A prosthetic finger has no hinge pins. One flexible part joins two rigid links, and the same part serves the knuckle and the middle joint of two fingers: 600 a year.

Measured from the hinge line, along the finger:

- Seats 1.2 deep: 11.15 long ahead, at least 10.65 behind. Covers clamp the part from above. The seats are printed and can be grooved to suit.
- The links' edges stand 1.6 from the hinge on each side, except the palm's, which stands 1.0 behind the knuckle's hinge.
- Spring cheeks, 5.8 wide, stand through the middle of the seats, from 3.6 to 12.3 ahead and 3.6 to 11.3 behind. At the knuckle a 2 mm screw takes their place, 9.5 behind.
- The finger is 15 wide at its narrowest joint.
- Bends from straight to 90° and rests at 18°.
- Pull along the finger: 20 N.
- 500 bends a day for five years, −5 to 50 °C, splashes.

Only 2.6 mm is free to bend at the knuckle, and 3.2 mm at the middle joint, and it must bend by 90°. At the knuckle a flat strip 1.2 thick would strain by 0.6 / (2.6 / 1.57) = 36% at its surface. Moulded at the resting bend of 18°, it has 72° left to go, and the strain falls to 29%, and to 24% at the middle joint. TPU recovers from that; the fatigue life needs a test. At 600 a year a mould pays, and it opens along the middle of the bend.

The strip is 14.6 wide. Both ends are forked by a 6.2 slot, which clears the cheeks and the knuckle's screw, so one shape fits both joints. The slots begin 3.4 from the hinge and leave the bending part at full width.

Each prong is 4.2 wide, so 20 N gives 20 / (8.4 × 1.2) = 2 MPa. Clamping alone could let soft TPU creep out. Ribs 1.2 wide and 2 deep, two ahead and one behind, therefore key into grooves in the seats.

The model, in FreeCAD:

```python
"""Long finger ligament."""

import math

import FreeCAD as App
import Part
from FreeCAD import Vector

PLAY = 0.2  # between printed pieces
FAR_HALF = 7.5
LIGAMENT, LIGAMENT_TAIL, LIGAMENT_END = 1.2, 10.5, 11
FACE = LIGAMENT / 2
RIB_X, END_RIB_X, RIB_WIDTH, RIB_DEPTH = 5, 10.2, 1.2, 2
KNUCKLE_HOOKS, MID_HOOKS = [(6.5, 6.4), (10, 6.4)], [(9, 4.3), (5.5, 4.3)]  # spring bars behind and ahead of the hinge: along, above
CHEEK_WIDTH = 5.8
CHEEK_TOE = 3.6  # the cheeks begin no further than this from their hinge


def block(x0, x1, y0, y1, z0, z1):
    corner = Vector(min(x0, x1), min(y0, y1), min(z0, z1))
    return Part.makeBox(abs(x1 - x0), abs(y1 - y0), abs(z1 - z0), corner)


def side_cut(points, half):
    """A profile in X and Z, drawn out to both sides."""
    corners = [Vector(x, -half, z) for x, z in points]
    profile = Part.Face(Part.makePolygon(corners + corners[:1]))
    return profile.extrude(Vector(0, 2 * half, 0))


def perch_foot(hook):
    """From where to where its cheeks stand, from the hinge."""
    return min(hook[0] - 1.9, CHEEK_TOE), hook[0] + 2.3


def perch_window(hook, way):
    (toe, heel), half = perch_foot(hook), CHEEK_WIDTH / 2 + PLAY
    return block(way * (toe - PLAY), way * (heel + PLAY), -half, half, -4, 2)


def rib(x, half):
    """A ligament's rib across its width, with a round foot."""
    r = RIB_WIDTH / 2
    foot = -(FACE + RIB_DEPTH)
    a = Vector(x - r, -half, 0)
    b = Vector(x - r, -half, foot + r)
    c = Vector(x + r, -half, foot + r)
    d = Vector(x + r, -half, 0)
    profile = Part.Wire([
        Part.LineSegment(a, b).toShape(),
        Part.Arc(b, Vector(x, -half, foot), c).toShape(),
        Part.LineSegment(c, d).toShape(),
        Part.LineSegment(d, a).toShape(),
    ])
    return Part.Face(profile).extrude(Vector(0, 2 * half, 0))


def ligament_line(flex, z):
    """The bent ligament's side view at height z over its middle, from the tail to the end, in the frame of the link that it carries."""
    tail = App.Rotation(Vector(0, 1, 0), -flex).multVec(Vector(-LIGAMENT_TAIL, 0, z))
    return [(tail.x, tail.z), (-z * math.tan(math.radians(flex / 2)), z), (LIGAMENT_END, z)]


flex = 18

half = FAR_HALF - 0.2
origin, hinge = Vector(0, 0, 0), Vector(0, 1, 0)

strip = side_cut(ligament_line(flex, FACE) + ligament_line(flex, -FACE)[::-1], half)
ribs = [rib(x, half - 0.3) for x in (RIB_X, END_RIB_X)]
ribs.append(rib(-RIB_X, half - 0.3).rotated(origin, hinge, -flex))
strip = strip.multiFuse(ribs).removeSplitter()

# both windows are open to the ends; they also take the far phalanx's cheeks and the knuckle's screw
strip = strip.cut(perch_window(KNUCKLE_HOOKS[1], 1))
strip = strip.cut(perch_window(MID_HOOKS[0], -1).rotated(origin, hinge, -flex))

result = strip.removeSplitter()
Part.show(result)
```
